- Circuit board that is also the chassis of a small indoor robot; 100 a year.
- Datum: axle midpoint, x rearward, y right.
- Sits inside a cover: circle of radius 30.9 centred at x -5.5, flats at y ±25.4, bays to y ±29.4 over x ±6.4.
- M2 screws into printed pieces: (±9.9, ±19), (-17.2, -22.2), (16.6, 16.7). M2 skid screw: (-24, 0).
- Motor bracket's 2 mm pegs: (-9.5, ±14.2).
- Radio socket: four 0.64 mm square tails at x -29, y -5.08 to 2.54.
- Three sensors at 135, 180 and 225° about the circle's centre, each with four 0.5 mm legs at radius 29.1, pitch 1.8.
- Switch pegs, 0.8 mm: (-21.7, 19.6), (-14.9, 19.6).
- Programming plug's three keying pins: (-21.1, -15.8), (-16.1, -16.8), (-16.1, -14.8).
- A flat lead 3.5 mm wide passes up at the rear edge.
- Each wheel drive can pull up on its two bracket screws with 7 N.

The board has to carry circuits and hold the machine together, so it is two-layer FR4, 1.6 mm thick, etched and then routed to shape. The outline follows the cover's inside with 0.25 mm of play all round.

The bracket is located by its pegs, so its screws need no precision. One peg stands in a 2.2 mm hole. The other has a slot 2.8 mm long in y, which absorbs error in the peg spacing. Screws into printed pieces get 2.5 mm holes, and the skid's gets 2.2 mm, because that hole alone places the skid.

The remaining holes suit their leads: 1 mm for the radio socket's tails, which measure 0.9 mm across corners, 0.8 mm for sensor legs and 0.9 mm for switch pegs. Three 1 mm holes key the programming plug. A notch 5.5 mm wide with rounded corners lets the flat lead fold up inside the cover.

The model, in CadQuery:

```python
"""Main board. x and y are measured from the axle's midpoint, z upward from the board's underside, which lies 6.6 below the axle."""

import cadquery as cq

BODY_R, BODY_X = 32.5, -5.5
FLAT_Y = 27
BAY_Y, BAY_L = 31, 16  # the bays over the gearboxes
FLAT_BLEND = 4
WALL = 1.6
SENSOR_ANGLES = (135, 180, 225)
COVER_BOSSES = [((-17.2, -22.2), 270), ((16.6, 16.7), 37)]  # where a screw comes up through the board, and the way to the wall
COVER_SCREWS = [at for at, _ in COVER_BOSSES]
BOARD_T = 1.6
BOARD_PLAY = 0.25
BOARD_CORNER = 1
NOTCH_X, NOTCH_W, NOTCH_R = 22.8, 5.5, 1  # for the receiver's lead
SCREW_HOLE = 2.2
WIDE_HOLE = 2.5  # in the board, for the screws that go into printed pieces
EAR_X = 9.9
EAR_Y = 19
BRACKET_SCREWS = [(x, y) for y in (-EAR_Y, EAR_Y) for x in (-EAR_X, EAR_X)]
DOWEL_X = -9.5
DOWEL_Y = 14.2
DOWEL_HOLE = 2.2
DOWEL_SLOT = 2.8
SKID_X = -24
SENSOR_R = 28
LEG_OUT = 1.1
LEG_PITCH = 1.8
LEG_HOLE = 0.8
LEG_YS = [(k - 1.5) * LEG_PITCH for k in range(4)]
PITCH = 2.54
POST_HOLE = 1
HEADER_X = -29
HEADER_YS = [(k - 2) * PITCH for k in range(4)]
SWITCH_AT = (-18.3, 19.6)  # under the board
PEG_X, PEG_D = 3.4, 0.9
ISP_AT = (-18.6, -15.8)  # programming pads under the board, for a Tag-Connect TC2030 plug, which three holes key
ISP_HOLES, ISP_HOLE = [(-PITCH, 0), (PITCH, -0.4 * PITCH), (PITCH, 0.4 * PITCH)], 1


def body_outline(inset, corner, height):
    """The body seen from above, inset from the cover's outside: a circle with two flats and a bay on each."""
    flats = cq.Workplane("XY").rect(4 * BODY_R, 2 * (FLAT_Y - inset)).extrude(height)
    bays = cq.Workplane("XY").rect(BAY_L - 2 * inset, 2 * (BAY_Y - inset)).extrude(height)
    return (
        cq.Workplane("XY")
        .center(BODY_X, 0)
        .circle(BODY_R - inset)
        .extrude(height)
        .intersect(flats)
        .union(bays)
        .edges("|Z")
        .filter(lambda e: abs(e.Center().x) > BAY_L / 2 + 1 and abs(e.Center().y) > FLAT_Y / 2)
        .fillet(FLAT_BLEND - inset)
        .edges("|Z")
        .filter(lambda e: abs(e.Center().x) < BAY_L / 2 + 1)
        .fillet(corner)
    )


def round_body(angle, radius):
    """A place on a circle about the body's middle, its x pointing outward."""
    return (
        cq.Location((BODY_X, 0, 0))
        * cq.Location((0, 0, 0), (0, 0, 1), angle)
        * cq.Location((radius, 0, 0))
    )


notch = (
    cq.Workplane("XY")
    .center(NOTCH_X + NOTCH_W / 2, 0)
    .rect(NOTCH_W, NOTCH_W)
    .extrude(BOARD_T)
    .edges("|Z")
    .fillet(NOTCH_R)
)

legs = [
    (round_body(a, SENSOR_R + LEG_OUT) * cq.Location((0, y, 0))).toTuple()[0]
    for a in SENSOR_ANGLES
    for y in LEG_YS
]

board = (
    body_outline(WALL + BOARD_PLAY, BOARD_CORNER, BOARD_T)
    .cut(notch)
    .faces(">Z")
    .workplane(origin=(0, 0, 0))
    .pushPoints(BRACKET_SCREWS + COVER_SCREWS)
    .hole(WIDE_HOLE)
    .pushPoints([(SKID_X, 0)])
    .hole(SCREW_HOLE)
    .pushPoints([(DOWEL_X, -DOWEL_Y)])
    .hole(DOWEL_HOLE)
    .pushPoints([(DOWEL_X, DOWEL_Y)])
    .slot2D(DOWEL_SLOT, DOWEL_HOLE, 90)
    .cutThruAll()
    .pushPoints([(ISP_AT[0] + x, ISP_AT[1] + y) for x, y in ISP_HOLES])
    .hole(ISP_HOLE)
    .pushPoints([(HEADER_X, y) for y in HEADER_YS])
    .hole(POST_HOLE)
    .pushPoints(legs)
    .hole(LEG_HOLE)
    .pushPoints([(SWITCH_AT[0] + x, SWITCH_AT[1]) for x in (-PEG_X, PEG_X)])
    .hole(PEG_D)
)

result = board
```
